- Soft stop inside each wall jamb of a tub door with two sliding panels. It stops one panel as it shuts, keeps it shut, and stops the other as it opens.
- Datum: the jamb's web, the door's centre plane and the axis of a wall screw.
- Jamb: 42 mm between flanges that reach 16.5 mm out.
- Screw: a 7 mm spacer, 3.5 mm long, under a head 10 mm across and 2.5 mm high. A 32 x 24 mm steel plate, 1 mm thick, locks behind the head and must hold the stop. The stop goes on from above.
- Shutting panel: 12 mm thick, 9.5 mm to one side of centre, its edge at rest 12 mm out. Freeing it takes under 20 N.
- Opening panel: 12 mm thick, 9.5 mm to the other side, stopped 72 mm out.
- Panels weigh 14 kg and may arrive at 1 m/s. The shutting one may overrun by 5.5 mm.
- The sides are exchanged on doors of the other hand.
- Wet; 40,000 a year.

One moulding in clear TPE, 80 Shore A, does all three jobs. It is 41.5 mm wide and 30 mm high.

The shutting panel enters a slot between a springy lip and a long block. The slot is 15.5 mm wide at its mouth and narrows to 11 mm, so it pinches the 12 mm frame. I estimate 6 to 8 N to free it, to be tested. The panel then lands on a base 12 mm thick, which must absorb 14 x 1² / 2 = 7 J.

The block runs out to 72 mm and meets the opening panel squarely. Two rows of 7 mm cells core it and leave three straight walls to take the blow. They run right through, so they drain. The block's end is ramped, to lead the shutting panel past it.

A slit, open to one side, takes the steel plate. The way in for the screw's head also runs through from top to bottom, so the bumper can be turned over for a door of the other hand.

The part in FreeCAD (millimetres):

```python
"""Bumper. Its back lies on the jamb's web at x = 0, with the stud on the x axis."""

import math

import FreeCAD as App
import Part
from FreeCAD import Vector

FINE_DRAFT = 0.5
ROOT_R = 0.8
FRAME_T = 12
PANEL_GAP = 7
PANEL_Y = (PANEL_GAP + FRAME_T) / 2
BUMPER_W, BUMPER_H, BUMPER_BASE, LIP_X = 41.5, 30, 12, 24.5  # the base keeps a slammed panel's pull off the jamb's flange
BLOCK_L = 60  # the block stops the opening panel level with its centre of mass, a finger's width from the shut panel's pull
BLOCK_X = BUMPER_BASE + BLOCK_L
CELL_X, CELL_D, CELL_PITCH, CELL_ROWS, CELL_COUNT = 39, 7, 10.5, 9.5, 6  # two rows of cells, this far apart, core the block
RAMP_L, RAMP_W = 5, 2.5  # the block's end leads the shutting stile past it
BUMPER_SLOT, GRIP_X, GRIP_W, LEAD_W, TIP_T = 13.5, 18.5, 11, 15.5, 2  # the slot narrows to grip the shut stile, behind a lead-in
INSERT_W = 32
INSERT_H = 24
INSERT_T = 1
POCKET_BACK = 2.4
SPACER_L = 3.5
TRUSS_D = 10
TRUSS_H = 2.5


def drafted_prism(points):
    """A prism of the bumper's height on a counterclockwise outline; it narrows upwards, with cones at the inner corners."""
    up = Vector(0, 0, BUMPER_H)
    inset = BUMPER_H * math.tan(math.radians(FINE_DRAFT))
    base = [Vector(x, y, -BUMPER_H / 2) for x, y in points]
    inward = [Vector(a.y - b.y, b.x - a.x, 0).normalize() for a, b in zip(base, base[1:] + base[:1])]
    tops = []  # one point over an outer corner, three points of an arc over an inner one
    for i, corner in enumerate(base):
        before, after = inward[i - 1], inward[i]
        if before.cross(after).z > 0:
            shifts = [(before + after) * (inset / (1 + before.dot(after)))]
        else:
            shifts = [before * inset, (before + after).normalize() * inset, after * inset]
        tops.append([corner + up + shift for shift in shifts])
    faces, rim = [], []
    for i, corner in enumerate(base):
        j = (i + 1) % len(base)
        if len(tops[i]) == 3:
            turn = math.degrees(inward[i - 1].getAngle(inward[i]))
            faces.append(Part.LineSegment(corner, tops[i][0]).toShape().revolve(corner, Vector(0, 0, -1), turn))
            rim.append(Part.Arc(*tops[i]).toShape())
        start, end = tops[i][-1], tops[j][0]
        faces.append(Part.Face(Part.makePolygon([corner, base[j], end, start, corner])))
        rim.append(Part.LineSegment(start, end).toShape())
    faces.append(Part.Face(Part.makePolygon(base + base[:1])))
    faces.append(Part.Face(Part.Wire(rim)))
    return Part.makeSolid(Part.makeShell(faces))


def insert_pocket(length=BUMPER_W):
    """The bumper's slit, open to one side; the wall behind it carries the insert under a knock."""
    thickness, height = INSERT_T + 0.2, INSERT_H + 0.2
    growth = 2 * length * math.tan(math.radians(FINE_DRAFT))
    x, y = POCKET_BACK + thickness / 2, INSERT_W / 2 + 0.1
    sections = []
    for offset, t, h in [(0, thickness, height), (length, thickness + growth, height + growth)]:
        corners = [(-t / 2, -h / 2), (t / 2, -h / 2), (t / 2, h / 2), (-t / 2, h / 2), (-t / 2, -h / 2)]
        sections.append(Part.makePolygon([Vector(x + dx, y - offset, z) for dx, z in corners]))
    return Part.makeLoft(sections, True)


def stud_way():
    """The way in for the stud; it runs through, so that the bumper turns over for a shower head on the left."""
    x, y = SPACER_L + TRUSS_H + 0.7, (TRUSS_D + 1.5) / 2
    return drafted_prism([(-x, -y), (x, -y), (x, y), (-x, y)])


def block_cells():
    """The cells run through the bumper's block, and drain; they leave three straight walls to take the blow."""
    top_r = CELL_D / 2 - BUMPER_H * math.tan(math.radians(FINE_DRAFT))
    cells = []
    for i in range(CELL_COUNT):
        for side in (-1, 1):
            x = CELL_X + (i - (CELL_COUNT - 1) / 2) * CELL_PITCH
            y = PANEL_Y + side * CELL_ROWS / 2
            cells.append(Part.makeCone(CELL_D / 2, top_r, BUMPER_H, Vector(x, y, -BUMPER_H / 2)))
    return Part.makeCompound(cells)


near, far = -PANEL_Y + LEAD_W / 2, BUMPER_W / 2
flank = [(BUMPER_BASE, BUMPER_SLOT / 2), (GRIP_X, GRIP_W / 2), (LIP_X, LEAD_W / 2)]
nose = [(BLOCK_X - RAMP_L, near), (BLOCK_X, near + RAMP_W), (BLOCK_X, far - RAMP_W), (BLOCK_X - RAMP_L, far)]
outline = [  # the slot lies between a springy lip and the block
    (0, -far),
    (BUMPER_BASE, -far),
    (LIP_X, near - LEAD_W - TIP_T),
    *[(x, -PANEL_Y - y) for x, y in reversed(flank)],
    *[(x, y - PANEL_Y) for x, y in flank],
    *nose,
    (0, far),
]
bumper = drafted_prism(outline)

# the slot's inner corners are already smooth; all other edges above the base are rounded
inner = [Vector(x, y, -BUMPER_H / 2) for x, y in (outline[5], outline[6], outline[8])]
edges = [
    edge
    for edge in bumper.Edges
    if any(v.Z > 0 for v in edge.Vertexes)
    and not any(v.Point.distanceToPoint(p) < 0.001 for v in edge.Vertexes for p in inner)
]
bumper = bumper.makeFillet(ROOT_R, edges)
bumper = bumper.cut(block_cells()).cut(stud_way()).cut(insert_pocket())

result = bumper
Part.show(result)
```
